An outdoor load center feeds plug-on breakers from blades on its centre line; this bar supplies one phase of three.
- Datum: x from the centre line, y up from this bar's lowest blade, z out from the plastic deck beneath.
- Five blades 23 x 2.5 mm at x = 0, pitch 76.2, tips at z = 34; the lower four notched 4 wide, 8 deep.
- Supply strap on the front face, M6 screw at x = 38.1, y = 405.8.
- Deck bosses 6.2 x 14.2 mm at x = 34, level with each blade, headed over the bar.
- Main run within x = 19 to 60, y = -14 to 415. Walls limit the way to each blade to 12 mm above it at x = 0, 14 at x = 4, 23 at x = 15.
- 200 A, at most 3.5 A/mm2. Breakers are pulled off by hand.
- 6,000 a year.

The blades stand on the centre line and the main run lies beside it, so a finger reaches across to each blade. Bar, fingers and blades are one piece of tinned copper, 2.5 mm thick like the blades, with no joint between them to heat up. At 6,000 a year a progressive die pays: it pierces, beads, notches and bends the strip.

The run is 32 mm wide, which gives 80 mm2 and 200 / 80 = 2.5 A/mm2. Windows 6.6 mm wide pass the bosses with 0.2 mm to spare at each side and leave 63.5 mm2, or 3.15 A/mm2. The 8.75 mm hole for the clinch nut leaves 58 mm2, or 3.4, still inside the limit.

Each finger is 21 mm wide at the bar and narrows to 8 mm over the blade, because its upper edge follows the slanting wall. A slanting bead 1.2 mm high at its root stiffens it when a breaker is pulled off.

The fingers don't carry the full 200 A within the limit. From the blade's corner straight across to the slanting edge, a finger is only 11.5 mm wide. That is 29 mm2, good for 100 A at 3.5 A/mm2. Two breakers share each blade, one from either side, and if they drew 200 A together the neck would see 6.9 A/mm2. The wall leaves no room to widen it, so the breakers on any one blade are limited to 100 A, their ratings added together. A twin breaker counts with both its ratings. The designer of the door label, which carries the wiring diagram, is asked to print this limit on it before the bar is made: "Breakers on any one blade: 100 A at most, all ratings added together." A panel loaded by that label keeps the necks within 3.5 A/mm2.

The model, in build123d:

```python
"""Bus C. Here y = 0 lies 152.2 mm below its lowest blade."""

import math
from build123d import *

UP = (0, 0, 1)
DOWN = (0, 0, -1)
BASED = (Align.CENTER, Align.CENTER, Align.MIN)
CUT = Mode.SUBTRACT
SHEET, BEND_R = 1.5, 1.5
SPACE, POLE = 25.4, 38.1  # one-inch plug-on breakers
MODULE, MODULES = 3 * SPACE, 5
MODULE_ZS = [177.6 + k * MODULE for k in range(MODULES)]
DECK_H = 9
BAR_PLAY = 0.2
BOSS_X = 34
BOSS_W = 8
BOSS_L = 16
BOSS_BRIM = 0.9
BUS_T, BUS_R, BUS_X0, BUS_X1 = 2.5, 2.5, 19.5, 51.5
BUS_C_END = 140
BUS_TOP = 567
BEAD_X, BEAD_Y, BEAD_L, BEAD_W, BEAD_H, CLINCH_HOLE = 16, 12, 9.5, 3.5, 1.2, 8.75
STAB_W = 23
STAB_H = 43
STAB_TIP = 10
STAB_NOTCH = 4
STAB_NOTCH_L = 8
TWIN_MODULES = 4
FINGER_C = [(-STAB_W / 2, 11.8, 1.5), (2, 11.8), (BUS_X0 + 1, 26.8)]  # its neck carries 100 A, the most that the breakers on a blade may add up to
STRAP_SCREW_Z = 558


def tan(angle):
    return math.tan(math.radians(angle))


def facing(origin, way, x_dir=None):
    return Plane(origin=origin, z_dir=way, x_dir=x_dir or ((0, 1, 0) if way[0] else (1, 0, 0)))


def outline(points):
    """A flat face through (x, y) or (x, y, corner radius)."""
    points = [tuple(p) for p in points]
    if sum(a[0] * b[1] - a[1] * b[0] for a, b in zip(points, points[1:] + points[:1])) < 0:
        points.reverse()
    with BuildSketch() as face:
        Polygon(*[p[:2] for p in points], align=None)
        for x, y, radius in (p for p in points if len(p) > 2 and p[2]):
            fillet(face.vertices().sort_by_distance((x, y, 0))[0], radius)
    return face.sketch


def oblong(x0, x1, y0, y1, r=0):
    return outline([(x0, y0, r), (x1, y0, r), (x1, y1, r), (x0, y1, r)])


def both_sides(half):
    """The corners of an outline that is symmetric about x = 0, from those of its right half."""
    return [*half, *((-p[0], *p[1:]) for p in reversed(half))]


def folded(path, t=SHEET, r=BEND_R):
    """The section of a strip of thickness t along a middle line, with inside radius r at every bend."""
    path = [Vector(*p) for p in path]
    ways = [(b - a).normalized() for a, b in zip(path, path[1:])]
    left, right = [], []
    for point, a, b in zip(path, ways[:1] + ways, ways + ways[-1:]):
        mitre = (a + b).rotate(Axis.Z, 90) * (t / 2 / (1 + a.dot(b)))
        turn = a.cross(b).Z
        radii = (0, 0) if abs(turn) < 1e-9 else (r, r + t) if turn > 0 else (r + t, r)
        left.append(((point + mitre).X, (point + mitre).Y, radii[0]))
        right.append(((point - mitre).X, (point - mitre).Y, radii[1]))
    return outline(left + right[::-1])


def along_x(face, x0, x1, mode=Mode.ADD):
    """Extrudes a face drawn in (y, z)."""
    extrude(Plane.YZ.offset(x0) * face, amount=x1 - x0, dir=(1, 0, 0), mode=mode)


def along_y(face, y0, y1, mode=Mode.ADD):
    """Extrudes a face drawn in (x, z)."""
    extrude(Plane.XZ.offset(-y0) * face, amount=y1 - y0, dir=(0, 1, 0), mode=mode)


def along_z(face, z0, z1, mode=Mode.ADD, draft=0):
    """Extrudes a face drawn in (x, y); with draft it narrows from z0 to z1."""
    face, way = Pos(0, 0, z0) * face.face(), UP if z1 > z0 else DOWN
    prism = extrude(face if face.normal_at().dot(Vector(way)) > 0 else -face, amount=abs(z1 - z0), mode=Mode.PRIVATE).solid()
    if draft:
        prism = prism.draft(prism.faces().sort_by(Axis.Z)[1:-1], facing((0, 0, z0), way), draft)
    add(prism, mode=mode)


def block(x0, x1, y0, y1, z0, z1, mode=Mode.ADD, draft=0, r=0):
    along_z(oblong(x0, x1, y0, y1, r), z0, z1, mode, draft)


def rounds(places, way, d, length, mode=Mode.ADD, end_d=None):
    """Cylinders, or cones to end_d, from each place along a way."""
    with Locations(*[facing(p, way).location for p in places]):
        if end_d is None:
            Cylinder(d / 2, length, align=BASED, mode=mode)
        else:
            Cone(d / 2, end_d / 2, length, align=BASED, mode=mode)


def pegs(places, d, z0, z1, mode=Mode.ADD, draft=0):
    end_d = d - 2 * abs(z1 - z0) * tan(draft) if draft else None
    rounds([(x, y, z0) for x, y in places], (0, 0, 1 if z1 > z0 else -1), d, abs(z1 - z0), mode, end_d)


def holes(places, d, z0, z1, draft=0):
    pegs(places, d, z0, z1, CUT, draft)


def bead(plane, length, width, h, t=SHEET):
    """An emboss with round ends, along the plane's x."""
    with BuildSketch(mode=Mode.PRIVATE) as foot:
        SlotOverall(length + 2 * h, width + 2 * h)
    for lift, mode in ((t, Mode.ADD), (0, CUT)):
        extrude(plane.offset(lift) * foot.sketch, amount=h, taper=45, mode=mode)


def stab(y, height, notched):
    """A blade for plug-on breakers at y, bent up from the metal above it. Twin breakers need the notch."""
    half = STAB_W / 2
    along_x(folded([(y + BUS_T + BUS_R + 1, BUS_T / 2), (y, BUS_T / 2), (y, height - STAB_TIP)], BUS_T, BUS_R), -half, half)
    notch = [(STAB_NOTCH / 2, height, 1), (STAB_NOTCH / 2, height - STAB_NOTCH_L, 1.5)] if notched else []
    along_y(outline(both_sides([(half, height - STAB_TIP), (half, height, 3), *notch])), y - BUS_T / 2, y + BUS_T / 2)


def bus_beads(side):
    """Where slanting beads stiffen the fingers' roots."""
    return [(side * BEAD_X, middle - side * SPACE + BEAD_Y, 0) for middle in MODULE_ZS]


side = 1
end = BUS_C_END
finger = FINGER_C

root, half_w, half_l = BUS_T / 2 + BUS_R + 1, BOSS_W / 2 - BOSS_BRIM + BAR_PLAY, BOSS_L / 2 - BOSS_BRIM + BAR_PLAY
with BuildPart() as bus:
    block(side * BUS_X0, side * BUS_X1, end, BUS_TOP, 0, BUS_T, r=1.5)
    for k, middle in enumerate(MODULE_ZS):
        y = middle - side * SPACE
        along_z(outline([(side * x, y + dy, *r) for x, dy, *r in [(BUS_X0 + 1, root), (-STAB_W / 2, root), *finger]]), 0, BUS_T)
        stab(y, STAB_H - DECK_H, k < TWIN_MODULES)
        block(side * BOSS_X - half_w, side * BOSS_X + half_w, y - half_l, y + half_l, 0, BUS_T, CUT, r=1.3)
    for place in bus_beads(side):
        bead(Plane(place, (1, side, 0), UP), BEAD_L, BEAD_W, BEAD_H, BUS_T)
    holes([(side * POLE, STRAP_SCREW_Z)], CLINCH_HOLE, 0, BUS_T)

result = bus.part
```
